We need the pressure body of a small air cylinder, 60,000 a year. Depths run from its front face.

- **Retaining ring:** internal, 18 x 1 mm, front side at 1.5 mm.
- **Collar:** 17.92 mm across from 2.5 to 4.3 mm, then 15.92 mm to 8.3 mm, with an O-ring at 5.6 to 6.9 mm that seals in a 16 mm bore. Its inner end has a 0.6 mm chamfer outside, which lets air past.
- **Piston:** its back stops at 19.5 mm on an 11 mm pad, 0.8 mm high; its front stops against the collar on a 12.5 mm pad, 0.5 mm high. The rod's riveted end, within 7 mm, may stand slightly proud. The seal groove sweeps 10.05 to 17.45 mm.
- **Machine:** four M4 screws on a 20 mm square at either end, entering 6 mm.
- **Air:** two M5 fittings on one long side, 8 mm across flats, 3.5 mm studs, flat gaskets. They feed the bore ahead of and behind the piston.

Pressure is 1.0 MPa, proof 1.5 MPa. Stay within 32 x 32 x 26 mm and 35 g.

At this volume an extrusion die pays, so I saw the body from a 6063-T6 profile and machine only the ends, bore and holes. The screws set the width: 20 + 4 + 2 x 2.5 mm of metal makes 29 mm. Three sides are recessed 2.4 mm to save weight; the port side keeps a 10 mm land at full height, because the ports need the depth.

The bore is blind, which saves a rear cover. Its end wall is 3 mm thick and sees about 8 MPa at proof pressure. A 7 mm relief in the floor clears the riveted rod end.

Each port is drilled 5.6 mm deep, with a flat floor, for a bottoming tap, leaving 0.88 mm over the bore. From there, 1.2 mm air holes enter at 8.3 and 18.7 mm, outside the seal's sweep.

Seat, ring groove and bore are cut in one chucking so that they run true. The bore is honed, hard anodised and polished for the seal; it is cut 0.04 mm over to leave room for the coat.

The model, in FreeCAD:

```python
"""Body."""

import FreeCAD as App
import Part
from FreeCAD import Vector
from math import radians, tan

BORE = 16
STROKE = 5
TRAVEL = STROKE + 0.2  # the stroke is 5 +1/0: coat and tolerances must not shorten it
SEAL_LEAD_ANGLE = 30  # lead-ins of the bores, measured from the axis
COAT_ROOM = 0.04  # bores are finished this much over, and lie in H8 once hard anodised
TAP_LEAD, BOTTOMING_LEAD = 2.5, 1  # pitches by which a tap's tip goes past the full thread (DIN 2197 forms C and F)
CHIP_ROOM = 1.5  # pitches of drilled hole under a tap's tip
BODY_WIDTH = 29
BODY_LENGTH = 23.5
CORNER_D = 38
CORNER_CHAMFER = 0.4
RECESS_WIDTH, RECESS_DEPTH, FLANK_ANGLE = 16.2, 2.4, 45  # between the lobes
LAND_WIDTH, LAND_HEIGHT = 10, 2  # the port land, level with the lobes
PROFILE_RADIUS = 0.4
SEAT_D = 18
RING_X = 1.5
RING_GROOVE_D, RING_GROOVE_WIDTH = 19, 1.15  # for a JIS B 2804 ring of size 18
SEAT_CUT_D, BORE_CUT_D = SEAT_D + COAT_ROOM, BORE + COAT_ROOM
SEAT_LEAD, BORE_LEAD = 0.6, 0.8  # the bore's mouth is wider than the fitted piston seal
RUN_OUT_D, RUN_OUT_WIDTH = 16.1, 0.9  # the honed barrel ends in a relief at its floor
HEAD_ROOM_D, HEAD_ROOM_DEPTH = 7, 0.5  # clears the rod's staked head
REAR_RECESS_D, REAR_RECESS_DEPTH = 16, 1
PORT_X = (7.5, 17.5)
PORT_THREAD, PORT_PITCH = 5, 0.8
PORT_SINK_D = 5.6
PORT_FULL_THREAD = 3.6  # a fitting's stud enters 3.5, its chamfered tip included
PORT_TAP_DEPTH = PORT_FULL_THREAD + BOTTOMING_LEAD * PORT_PITCH
PORT_DEPTH = PORT_TAP_DEPTH + CHIP_ROOM * PORT_PITCH
AIR_HOLE_D = 1.2
MOUNT_SQUARE = 20
MOUNT_THREAD, MOUNT_PITCH, MOUNT_FULL_THREAD = 4, 0.7, 7
MOUNT_TAP_DEPTH = MOUNT_FULL_THREAD + TAP_LEAD * MOUNT_PITCH
MOUNT_SINK_D = 4.6
RING_THICKNESS = 1
COLLAR_LENGTH, FLANGE_LENGTH = 5.8, 1.8
COLLAR_END_PLAY = 0.2
PISTON_LENGTH = 6
REAR_PAD_HEIGHT = 0.8
FLANGE_X = RING_X + RING_THICKNESS
STEP_X = FLANGE_X + FLANGE_LENGTH + COLLAR_END_PLAY
COLLAR_END_X = FLANGE_X + COLLAR_LENGTH
PISTON_X = COLLAR_END_X + TRAVEL
FLOOR_X = PISTON_X + PISTON_LENGTH
AIR_HOLE_X = (COLLAR_END_X, FLOOR_X - REAR_PAD_HEIGHT)  # the piston seal runs between them
SEAL_LEAD_SLOPE = tan(radians(SEAL_LEAD_ANGLE))


def turned(points):
    """Solid of revolution about X, from the (x, radius) points of its half section."""
    outline = Part.makePolygon([Vector(x, r, 0) for x, r in points + points[:1]])
    return Part.Face(outline).revolve(Vector(0, 0, 0), Vector(1, 0, 0), 360)


def tapped(point, direction, thread, sink_d, depth):
    """Threaded length of a hole with its 90 degree countersink."""
    thread_room = Part.makeCylinder(thread / 2, depth, point, direction)
    sink = Part.makeCone(sink_d / 2, 0, sink_d / 2, point, direction)
    return thread_room.fuse(sink)


def body_section():
    """The extrusion: four corner lobes, a recess on each side, and the port land in the upper recess."""
    side, edge, land = BODY_WIDTH / 2, RECESS_WIDTH / 2, LAND_WIDTH / 2
    slope = tan(radians(FLANK_ANGLE))
    recess_floor = edge - RECESS_DEPTH / slope
    land_floor = edge - LAND_HEIGHT / slope
    upper = [
        (-side, side),
        (-edge, side),
        (-land_floor, side - LAND_HEIGHT),
        (-land, side - LAND_HEIGHT),
        (-land, side),
        (land, side),
        (land, side - LAND_HEIGHT),
        (land_floor, side - LAND_HEIGHT),
        (edge, side),
    ]
    recess = [
        (-side, side),
        (-edge, side),
        (-recess_floor, side - RECESS_DEPTH),
        (recess_floor, side - RECESS_DEPTH),
        (edge, side),
    ]
    points = upper + [(z, -y) for y, z in recess] + [(-y, -z) for y, z in recess] + [(-z, y) for y, z in recess]
    outline = Part.makePolygon([Vector(0, y, z) for y, z in points + points[:1]])
    circle = Part.makeCircle(CORNER_D / 2, Vector(0, 0, 0), Vector(1, 0, 0))
    return Part.Face(outline).common(Part.Face(Part.Wire(circle))).Faces[0]


section = body_section()
body = section.extrude(Vector(BODY_LENGTH, 0, 0))
body = body.makeFillet(PROFILE_RADIUS, [e for e in body.Edges if e.BoundBox.XLength > BODY_LENGTH / 2])

# Turned chamfers on the corner lobes
envelope_r = CORNER_D / 2 + CORNER_CHAMFER
envelope = turned([
    (0, 0),
    (0, envelope_r - 2 * CORNER_CHAMFER),
    (2 * CORNER_CHAMFER, envelope_r),
    (BODY_LENGTH - 2 * CORNER_CHAMFER, envelope_r),
    (BODY_LENGTH, envelope_r - 2 * CORNER_CHAMFER),
    (BODY_LENGTH, 0),
])
body = body.common(envelope)

# Blind bore with collar seat, ring groove, honing relief and lead-ins
body = body.cut(turned([
    (0, 0),
    (0, SEAT_CUT_D / 2 + SEAT_LEAD * SEAL_LEAD_SLOPE),
    (SEAT_LEAD, SEAT_CUT_D / 2),
    (RING_X, SEAT_CUT_D / 2),
    (RING_X, RING_GROOVE_D / 2),
    (RING_X + RING_GROOVE_WIDTH, RING_GROOVE_D / 2),
    (RING_X + RING_GROOVE_WIDTH, SEAT_CUT_D / 2),
    (STEP_X, SEAT_CUT_D / 2),
    (STEP_X, BORE_CUT_D / 2 + BORE_LEAD * SEAL_LEAD_SLOPE),
    (STEP_X + BORE_LEAD, BORE_CUT_D / 2),
    (FLOOR_X - RUN_OUT_WIDTH, BORE_CUT_D / 2),
    (FLOOR_X - RUN_OUT_WIDTH, RUN_OUT_D / 2),
    (FLOOR_X, RUN_OUT_D / 2),
    (FLOOR_X, HEAD_ROOM_D / 2),
    (FLOOR_X + HEAD_ROOM_DEPTH, HEAD_ROOM_D / 2),
    (FLOOR_X + HEAD_ROOM_DEPTH, 0),
]))

# Recess in the rear face; its middle pad keeps the wall even
recess_x = BODY_LENGTH - REAR_RECESS_DEPTH
body = body.cut(turned([
    (recess_x, HEAD_ROOM_D / 2),
    (recess_x, REAR_RECESS_D / 2),
    (BODY_LENGTH, REAR_RECESS_D / 2),
    (BODY_LENGTH, 0),
    (recess_x + HEAD_ROOM_DEPTH, 0),
    (recess_x + HEAD_ROOM_DEPTH, HEAD_ROOM_D / 2),
]))

# Mounting holes, drilled through and tapped from each end
for y in (-MOUNT_SQUARE / 2, MOUNT_SQUARE / 2):
    for z in (-MOUNT_SQUARE / 2, MOUNT_SQUARE / 2):
        front, rear = Vector(0, y, z), Vector(BODY_LENGTH, y, z)
        body = body.cut(Part.makeCylinder((MOUNT_THREAD - MOUNT_PITCH) / 2, BODY_LENGTH, front, Vector(1, 0, 0)))
        body = body.cut(tapped(front, Vector(1, 0, 0), MOUNT_THREAD, MOUNT_SINK_D, MOUNT_TAP_DEPTH))
        body = body.cut(tapped(rear, Vector(-1, 0, 0), MOUNT_THREAD, MOUNT_SINK_D, MOUNT_TAP_DEPTH))

# Ports, and the air holes from their floors to the bore
down = Vector(0, 0, -1)
for x in PORT_X:
    top = Vector(x, 0, BODY_WIDTH / 2)
    body = body.cut(Part.makeCylinder((PORT_THREAD - PORT_PITCH) / 2, PORT_DEPTH, top, down))
    body = body.cut(tapped(top, down, PORT_THREAD, PORT_SINK_D, PORT_TAP_DEPTH))
for x in AIR_HOLE_X:
    body = body.cut(Part.makeCylinder(AIR_HOLE_D / 2, BODY_WIDTH / 2, Vector(x, 0, BODY_WIDTH / 2), down))

result = body
Part.show(result)
```
